- Middle shell of a hobby servo; locates motor, gears and sensor. 100,000 a year, up to 60 °C.
- Datum: centre of the servo's base, z up. Seams at z = 5.4 and 26.4; bay cut-out 41.2 x 20.7 mm.
- Motor 17 x 18, x = 10.35, front z = 20.7, boss 4.5 x 1.2; M1.6 screws at y = ±5.5; pinion 3.5 wide, top z = 24.7.
- Gear pins 1.5 mm: x = 1.2, gear face z = 23; x = 10.35, gear face z = 29.4, inside a hollow tapering from 8.1 (z = 24.6) to 3.9.
- First gear: 15.9 wide, z = 23 to 24, on the x = 1.2 pin, meshing the pinion.
- Bearing bore 6, x = -9.9, z = 25.6 to 28.1, 74 N.
- Potentiometer 12 x 4.5 below it, front z = 21.4, shaft 3, terminal tab 6 wide toward -x; screws 1.7 at radius 7.5, ±50°.
- Board 17.2 wide, top z = 8.8, x = -18.8 to 0.4; notched to 10.6 wide from x = -18.8 to -15.6, to pass between the screw posts.
- Top shell's dowels 1.6 x 3.2 at (±15.2, 8.4); case screws 2 mm at (±17.8, ±7.5).

Every axis of the train starts here, so one deck, 1.2 mm thick and ribbed, carries them all. PA6-GF30 is stiff enough for the 74 N at the bearing, and moulding forms all the seats in one shot.

The second pin stands right over the pinion. A bridge spans it, tapered to stay inside the gear's hollow and cut open on the side where the first gear meshes. Pin seats are 1.485 mm, a press fit.

The lower bearing slips onto a 5.98 mm boss, bored 3.4 mm for the potentiometer's shaft. Boss and collar are cut back to clear the first gear.

Under the deck, a 4.52 mm pilot centres the motor. The potentiometer's pocket leaves its body 0.1 mm proud, so that washer-head screws clamp it. Ledges stop the board from above, and a curved wall parts it from the motor.

One dowel socket is round, the other slightly long, so the dowels do not fight. The 21 mm screw bores are cored from both ends, which keeps the core pins short.

The model, in CadQuery:

```python
"""Middle case."""

import math
import cadquery as cq

CASE_L = 40.7
CASE_W = 20.2
CORNER_R = 0.7
LOW_SEAM, TOP_SEAM, SEAM_BREAK = 5.4, 26.4, 0.15
DRAFT, FINE_DRAFT = 1.0, 0.5
WALL = 1.35
LEAD_IN, BORE_LEAD_IN = 0.3, 0.2  # chamfers at seats and at pin bores
FIT, PLAY = 0.05, 0.1  # gap at a thrust face as drawn; room a side at lips and pockets
SNUG = 0.02  # play of a slip fit, or grip of a light press, on the diameter
INSIDE_R, FLOOR_R = 0.4, 0.3  # where walls meet walls, and floors
WAIST = (TOP_SEAM - LOW_SEAM) * math.tan(math.radians(FINE_DRAFT))  # the middle case narrows so much a side
SCREW_X = 17.8
SCREW_Y = 7.5
SCREW_CLEAR = 2.2
POST_R = 1.95
THREAD_POST_R = 2.0
LIP_H = 0.7
LAP_T = 0.8
LIP_END_GAP = 0.6
LOW_WALL = 1.1
DECK_WALL = 2 * LAP_T + PLAY  # round the gears, under both halves of the lap
DOWEL_X = 15.2
DOWEL_Y = 8.4
DOWEL_L = 3.2
DOWEL_SOCKET = 1.67
DOWEL_SLOT = 1.75
DOWEL_BOSS_R = 1.65
DOWELS = [(-DOWEL_X, DOWEL_Y), (DOWEL_X, DOWEL_Y)]
CENTRES = [9.15, 9.15, 9.15, 11.1]
TIP_D = [(3.5, 15.92), (4.12, 15.36), (5.2, 14.82), (7.3, 17.0)]  # pinion, wheel: each mesh has a contact ratio of 1.3 or more
OUT_X = -9.9
MID_X = OUT_X + CENTRES[3]
MOTOR_X = MID_X + CENTRES[0]  # the outer pin stands in line with the motor
DECK_Z, DECK_T, DECK_RIB_W, DECK_RIB_H = 22.6, 1.2, 1.0, 2.0
WHEEL_Z = [23.0, 24.6, 33.4, 27.4]  # undersides of the four wheels
TIP_ROOM = 0.3
PIN_D = 1.5
PIN_GRIP = 0.015
PIN_SEAT = PIN_D - PIN_GRIP
MID_PIN_Z = 21.3
OUTER_PIN_Z = 26.6
PIN_BOSS_D, MID_BOSS_D = 3.1, 3.8
BRIDGE_D, BRIDGE_UNDER, BRIDGE_SHOULDER, BRIDGE_MOUTH = 6.4, 25.3, 25.6, 0.9
HAT_CEILING = 29.4
BEARING_BORE = 6
BEARING_B = 2.5
LOW_BEARING_Z = 25.6
SHAFT_D = 6.7
MOTOR_Z = 20.7
MOTOR_D = 17
MOTOR_BOSS_D = 4.5
MOTOR_SCREW_Y = 5.5
MOTOR_SCREW_CLEAR = 1.8
MOTOR_PILOT = MOTOR_BOSS_D + SNUG
MOTOR_SEAT_D = 7.0
MOTOR_SEAT_W = 3.6
MOTOR_GAP, CRADLE_T, CRADLE_Z = 0.25, 0.9, 7.6
POT_D = 12
POT_H = 4.5
POT_SHAFT_CLEAR = 3.4
POT_TAB_W = 6.0
POT_RING_T = 0.9
POT_PROUD = 0.1
POT_SCREW_R = 7.5
POT_SCREW_ANGLE = 50
POT_SCREW_D = 1.7
POT_SCREW_PILOT = 1.3
POT_SCREWS = [(OUT_X + POT_SCREW_R * math.cos(math.radians(POT_SCREW_ANGLE)), side * POT_SCREW_R * math.sin(math.radians(POT_SCREW_ANGLE))) for side in (-1, 1)]
BOARD_Z = 8.0
BOARD_T = 0.8
LEDGE_X = (-13.4, -2.0)
LEDGE_Y = 7.7
LEDGE_T = 1.0
SCREWS = [(sx * SCREW_X, sy * SCREW_Y) for sx in (-1, 1) for sy in (-1, 1)]


def lean(height, angle):
    return height * math.tan(math.radians(angle))


def level(z):
    return cq.Workplane("XY", origin=(0, 0, z))


def hanging(z):
    """A level that faces down, for what is extruded downward."""
    return cq.Workplane(cq.Plane(origin=(0, 0, z), xDir=(1, 0, 0), normal=(0, 0, -1)))


def turned(points, x=0.0, y=0.0):
    """A solid of revolution about the upright through x, y; points are (radius, z)."""
    return cq.Workplane("XZ", origin=(x, y, 0)).polyline(points).close().revolve(360, (0, 0, 0), (0, 1, 0))


def peg(d, root, tip, x=0.0, y=0.0, slope=FINE_DRAFT):
    """A drafted boss or core pin, d across at its tip."""
    return turned([(0, root), (d / 2 + lean(abs(tip - root), slope), root), (d / 2, tip), (0, tip)], x, y)


def socket(d, mouth, floor, x=0.0, y=0.0, lead_in=LEAD_IN, slope=0.0):
    """The room of a seat with a chamfered mouth, d across at its floor."""
    inward, r = math.copysign(lead_in, floor - mouth), d / 2 + lean(abs(floor - mouth), slope)
    return turned([(0, mouth), (r + lead_in * 0.6, mouth), (r, mouth + inward), (d / 2, floor), (0, floor)], x, y)


def rounded_rect(length, width, radius):
    return cq.Sketch().rect(length, width).vertices().fillet(radius)


def upper_room(z, height, inset):
    """The room round the gears, between the walls, the four screw posts and the dowels' bosses."""
    side = 10
    posts = [(x + math.copysign(side / 2 - THREAD_POST_R, x), y + math.copysign(side / 2 - THREAD_POST_R, y)) for x, y in SCREWS]
    bosses = [(x + math.copysign(CASE_W / 2 - DOWEL_BOSS_R, x), y + CASE_W / 2 - DOWEL_BOSS_R) for x, y in DOWELS]
    room = (
        level(z)
        .rect(CASE_L - 2 * inset, CASE_W - 2 * inset)
        .extrude(height)
        .cut(level(z).pushPoints(posts).placeSketch(rounded_rect(side, side, THREAD_POST_R)).extrude(height))
        .cut(level(z).pushPoints(bosses).placeSketch(rounded_rect(CASE_W, CASE_W, DOWEL_BOSS_R)).extrude(height))
    )
    room = (
        room.edges("|Z")
        .filter(lambda e: abs(e.Center().x) > CASE_L / 2 - inset - 0.01 or abs(e.Center().y) > CASE_W / 2 - inset - 0.01)
        .fillet(FLOOR_R)
    )
    return room.faces("<Z").edges().fillet(FLOOR_R)


def lower_room(z, top, inset):
    """The room under the deck, which narrows upward between the walls and the four screw posts."""
    height = top - z
    along = rounded_rect(CASE_L - 2 * inset, 2 * (SCREW_Y - POST_R), INSIDE_R)
    across = rounded_rect(2 * (SCREW_X - POST_R), CASE_W - 2 * inset, INSIDE_R)
    posts = peg(2 * POST_R, top, z, SCREW_X, SCREW_Y).union(peg(2 * POST_R, top, z, SCREW_X, -SCREW_Y))
    room = (
        level(z)
        .rect(2 * SCREW_X, 2 * SCREW_Y)
        .extrude(height)
        .cut(posts)
        .cut(posts.rotate((0, 0, 0), (0, 0, 1), 180))
        .union(level(z).placeSketch(along).extrude(height, taper=FINE_DRAFT))
        .union(level(z).placeSketch(across).extrude(height, taper=FINE_DRAFT))
    )
    return room.faces(">Z").edges().fillet(FLOOR_R)


def lap():
    """The half lap of the upper seam: a strip along each wall, between the posts."""
    reach = LAP_T + PLAY
    strips = (
        level(TOP_SEAM)
        .rect(2 * (DOWEL_X - DOWEL_BOSS_R - LIP_END_GAP), CASE_W - 2 * reach)
        .extrude(LIP_H)
        .union(level(TOP_SEAM).rect(CASE_L - 2 * reach, 2 * (SCREW_Y - THREAD_POST_R - LIP_END_GAP)).extrude(LIP_H))
    )
    return strips.faces(">Z").edges("<X or >X or <Y or >Y").chamfer(0.2)


def pinion_well():
    """The room of the motor's boss and pinion, up to the bridge."""
    r, top = MOTOR_PILOT / 2, DECK_Z - 0.4
    return turned([(0, MOTOR_Z), (r + LEAD_IN, MOTOR_Z), (r, MOTOR_Z + LEAD_IN), (r, top), (r - lean(BRIDGE_UNDER - top, 3), BRIDGE_UNDER), (0, BRIDGE_UNDER)], MOTOR_X)


under = DECK_Z - DECK_T

# bridge: carries the outer pin over the pinion, open toward gear 1
crown, r = HAT_CEILING - FIT, BRIDGE_D / 2
mouth = MOTOR_X - BRIDGE_MOUTH
bridge = (
    turned([(0, DECK_Z), (r + lean(BRIDGE_SHOULDER - DECK_Z, DRAFT), DECK_Z), (r, BRIDGE_SHOULDER), (PIN_BOSS_D / 2 - PLAY, crown - PLAY), (0, crown - PLAY)], MOTOR_X)
    .cut(
        cq.Workplane("XZ")
        .polyline([(MID_X, DECK_Z), (mouth, DECK_Z), (mouth + lean(crown - DECK_Z, DRAFT), crown), (MID_X, crown)])
        .close()
        .extrude(BRIDGE_D, both=True)
    )
    .union(peg(PIN_BOSS_D, BRIDGE_UNDER, crown, MOTOR_X, slope=DRAFT))
)

# bearing boss, with a collar under the lower bearing's inner ring; both are cut back for gear 1
r, top = (BEARING_BORE - SNUG) / 2, LOW_BEARING_Z + BEARING_B
bearing_boss = (
    peg(SHAFT_D, DECK_Z, LOW_BEARING_Z, OUT_X, slope=DRAFT)
    .union(turned([(0, DECK_Z), (r, DECK_Z), (r, top - LEAD_IN), (r - LEAD_IN * 0.6, top), (0, top)], OUT_X))
    .cut(peg(TIP_D[0][1] + 2 * TIP_ROOM, top, DECK_Z, MID_X))
)

# cradle: wall between motor and board
inner, spread = MOTOR_D / 2 + MOTOR_GAP, lean(under - CRADLE_Z, FINE_DRAFT)
cradle = turned(
    [(inner + spread, CRADLE_Z), (inner + spread + CRADLE_T, CRADLE_Z), (inner + 2 * spread + CRADLE_T, under), (inner, under)], MOTOR_X
).intersect(hanging(under).center(MID_X, 0).rect(MOTOR_D, MOTOR_D * 0.75).extrude(under - CRADLE_Z, taper=FINE_DRAFT))

# potentiometer ring: snug on body and terminal tab; the potentiometer stands proud of it, so that the screws' washers clamp
rim, spread = under - POT_H + POT_PROUD, lean(POT_H, FINE_DRAFT)
pot_ring = peg(POT_D + 2 * (PLAY + spread + POT_RING_T), under, rim, OUT_X)
for x, y in POT_SCREWS:
    pot_ring = pot_ring.union(peg(2 * POT_SCREW_D + PLAY, under, rim, x, y))
pot_ring = pot_ring.cut(socket(POT_D + SNUG, rim, under, OUT_X, slope=FINE_DRAFT))
for width, height, slope in ((POT_TAB_W + FIT, POT_H, FINE_DRAFT), (POT_TAB_W + LEAD_IN, LEAD_IN, 30)):
    pot_ring = pot_ring.cut(level(rim).center(OUT_X - POT_D / 2, 0).rect(POT_D / 2, width).extrude(height, taper=slope))

case = (
    hanging(TOP_SEAM)
    .placeSketch(rounded_rect(CASE_L, CASE_W, CORNER_R))
    .extrude(TOP_SEAM - LOW_SEAM, taper=FINE_DRAFT)
    .faces("<Z")
    .edges()
    .chamfer(SEAM_BREAK)
)
case = (
    case.union(lap())
    .cut(upper_room(DECK_Z, TOP_SEAM + LIP_H - DECK_Z, DECK_WALL))
    .cut(lower_room(LOW_SEAM, under, WAIST + LOW_WALL))
    .cut(peg(MOTOR_D + 2 * MOTOR_GAP, LOW_SEAM, MOTOR_Z, MOTOR_X))  # walls and posts are scalloped round the motor
)
for x, y in SCREWS:  # cored from both ends
    for end in (LOW_SEAM, TOP_SEAM):
        case = case.cut(peg(SCREW_CLEAR - 0.1, end, (LOW_SEAM + TOP_SEAM) / 2, x, y))

# sockets for the top case's dowels
depth = DOWEL_L + LEAD_IN
case = case.cut(hanging(TOP_SEAM).center(DOWELS[0][0], -DOWELS[0][1]).circle(DOWEL_SOCKET / 2).extrude(depth))
case = case.cut(hanging(TOP_SEAM).center(DOWELS[1][0], -DOWELS[1][1]).slot2D(DOWEL_SLOT, DOWEL_SOCKET).extrude(depth))
for x, y in DOWELS:
    case = case.edges(cq.selectors.BoxSelector((x - 1, y - 1, TOP_SEAM - 0.01), (x + 1, y + 1, TOP_SEAM + 0.01))).chamfer(BORE_LEAD_IN)

# on the deck: ribs, bearing boss, thrust pad and bridge
rib_l = CASE_L / 2 - WALL / 2 + OUT_X
case = (
    case.union(level(DECK_Z).center(OUT_X, 0).rect(DECK_RIB_W, CASE_W - WALL).extrude(DECK_RIB_H))
    .union(level(DECK_Z).center(OUT_X - rib_l / 2, 0).rect(rib_l, DECK_RIB_W).extrude(DECK_RIB_H))
    .union(bearing_boss)
    .union(peg(MID_BOSS_D, DECK_Z, WHEEL_Z[0] - FIT, MID_X))
    .union(bridge)
)

# under the deck: motor seat, cradle, potentiometer pocket and board ledges
ledge_h = under - BOARD_Z - BOARD_T
reach, spread = CASE_W / 2 - 0.8, lean(ledge_h, FINE_DRAFT)
ledges = (
    hanging(under)
    .pushPoints([(x, side * (LEDGE_Y - spread + reach) / 2) for x in LEDGE_X for side in (-1, 1)])
    .rect(LEDGE_T + 2 * spread, reach - LEDGE_Y + spread)
    .extrude(ledge_h, taper=FINE_DRAFT)
)
case = (
    case.union(hanging(under).center(MOTOR_X, 0).circle(MOTOR_SEAT_D / 2).extrude(under - MOTOR_Z))
    .union(hanging(under).center(MOTOR_X, 0).slot2D(2 * MOTOR_SCREW_Y + MOTOR_SEAT_W, MOTOR_SEAT_W, 90).extrude(under - MOTOR_Z))
    .union(hanging(under).center(MID_X, 0).circle(MID_BOSS_D / 2).extrude(under - MOTOR_Z))
    .union(cradle)
    .union(pot_ring)
    .union(ledges)
)

# holes
case = case.cut(pinion_well()).cut(peg(POT_SHAFT_CLEAR, under, LOW_BEARING_Z + BEARING_B, OUT_X))
for x, y in POT_SCREWS:
    case = case.cut(socket(POT_SCREW_PILOT, rim, under + 0.2, x, y, BORE_LEAD_IN, FINE_DRAFT))
case = (
    case.cut(socket(PIN_SEAT, WHEEL_Z[0] - FIT, MID_PIN_Z, MID_X, lead_in=BORE_LEAD_IN))
    .cut(socket(PIN_SEAT, HAT_CEILING - FIT, OUTER_PIN_Z, MOTOR_X, lead_in=BORE_LEAD_IN))
    .cut(
        level(MOTOR_Z)
        .pushPoints([(MOTOR_X, side * MOTOR_SCREW_Y) for side in (-1, 1)])
        .circle(MOTOR_SCREW_CLEAR / 2)
        .extrude(DECK_Z - MOTOR_Z)
    )
)

result = case
```
